When a user pulls a telescoping lamp's arm to the top, this piece stops it and keeps the arm's lower bearing well below the collar. It stays on the 12.7 mm arm; from the arm's foot, the bearing ends at 28.2 mm and needs 0.2 mm of float, and at the top of travel the collar's shoulder is at 93.5 mm, with a 12.9 mm hole in it. A wire in the column comes within 8.9 mm of the axis. Expect a pull of 50 N, out of sight, on 3,000 lamps a year.

The two faces fix the length: 93.5 less 28.4 is 65.1 mm. The rest can be a plain piece of stock tube, sawn and deburred. I take aluminium 6063-T6, 16 mm across with a 1.5 mm wall.

Its 13 mm bore slips over the arm and leaves 0.15 mm all round for retaining compound. The 16 mm outside passes the wire with 0.9 mm to spare and gives a full ring of contact on the shoulder, since the hole there is smaller than the sleeve's bore. That ring is 68 mm², so 50 N presses with only 0.7 MPa. The bond runs the whole length and is barely loaded.

The part in FreeCAD (millimetres):

```python
"""Stop sleeve. It stands on z = 0, its lower end, which sits 28.4 mm above the arm's foot."""

import FreeCAD as App
import Part
from FreeCAD import Vector

BASE_H = 28.5
BASE_SINK = 4
FLOOR_Z = BASE_H - BASE_SINK
COLUMN_SEAT_L = 8
COLLAR_H = 38
COLLAR_TOP = 438
COLLAR_SOCKET = 16  # takes the column's top
COLLAR_Z = COLLAR_TOP - COLLAR_H
COLUMN_TOP = COLLAR_Z + COLLAR_SOCKET
PLUG_TOP = FLOOR_Z + COLUMN_SEAT_L
STROKE = 290  # down to 533 high
RING_H = 12
GUIDE_H = 16
GUIDE_FLOAT = 0.2  # at each end
STOP_D = 16
STOP_WALL = 1.5
FOOT_Z = PLUG_TOP + STROKE
GUIDE_Z = FOOT_Z + RING_H + GUIDE_FLOAT
STOP_Z = GUIDE_Z + GUIDE_H + GUIDE_FLOAT
STOP_L = COLUMN_TOP - STOP_Z

outer = Part.makeCylinder(STOP_D / 2, STOP_L)
bore = Part.makeCylinder(STOP_D / 2 - STOP_WALL, STOP_L + 2, Vector(0, 0, -1))

result = outer.cut(bore)
Part.show(result)
```
